We need the sliding seal of a hand pump for alcohol rub. Measure from the underside of the plunger's shoulder, downward.

The seal sits on the plunger's foot: 9.4 mm across for the first 3 mm, then a barb of 10.2 mm for another 1.5 mm. It runs in a moulded PP chamber, which is 13 mm across 1.2 mm above the datum at rest and narrows downward by 0.5 degrees a side. The stroke is 15 mm. At its end a fixed ring lies 7.8 mm below the datum.

Pressing down, it must hold up to 3 bar below it. Coming up, it must draw liquid. Only a spring returns it, with 9 N at the top, so it has to drag much less than that. Silicone oil is allowed at assembly. Make 50,000 a year.

The chamber narrows by about 0.26 mm over the stroke, so a rigid ring would either leak at the top or jam at the bottom. I use a thin lip that bends, moulded in olefinic TPE of 40 Shore D.

The sleeve has an 8.9 mm bore, 0.5 mm under the foot, so it seals there. The barb sits in a recess just below the 3 mm seat and keeps the sleeve on during the upstroke. Outside it is 11.4 mm, well clear of the chamber.

From there the lip flares to 13.4 mm, 7 mm down. It thins from 0.6 to 0.4 mm and touches with a 0.3 mm band only. That leaves 0.27 mm of squeeze a side at the top and 0.40 at the bottom. Pressure from below pushes the lip outward and helps it seal.

I estimate 3 to 5 N of drag when oiled; the return must be tried on samples. The mould parts at the lip's end, so no seam crosses the band.

The model, in CadQuery:

```python
"""Piston. A sleeve on the stem's foot with a flared lip, which thins toward its end and springs lightly against the bore."""

from math import radians, tan
import cadquery as cq

DRAFT_ANGLE = 1
DRAFT = tan(radians(DRAFT_ANGLE))
STEM_FOOT_H = 3
PISTON_D, PISTON_BORE, PISTON_H, LIP_T = 11.4, 8.9, 7, 0.6
LIP_D, LIP_LAND, LIP_END_T = 13.4, 0.3, 0.4

seat_r = PISTON_BORE / 2
piston = (
    cq.Workplane("XZ")
    .polyline([
        (LIP_D / 2, -PISTON_H),
        (LIP_D / 2, LIP_LAND - PISTON_H),
        (PISTON_D / 2, -STEM_FOOT_H),
        (PISTON_D / 2 - STEM_FOOT_H * DRAFT, 0),
        (seat_r, 0),
        (seat_r, -STEM_FOOT_H),
        (PISTON_D / 2 - LIP_T, -STEM_FOOT_H),
        (LIP_D / 2 - LIP_END_T, -PISTON_H),
    ])
    .close()
    .revolve(360, (0, 0, 0), (0, 1, 0))
)

result = piston
```
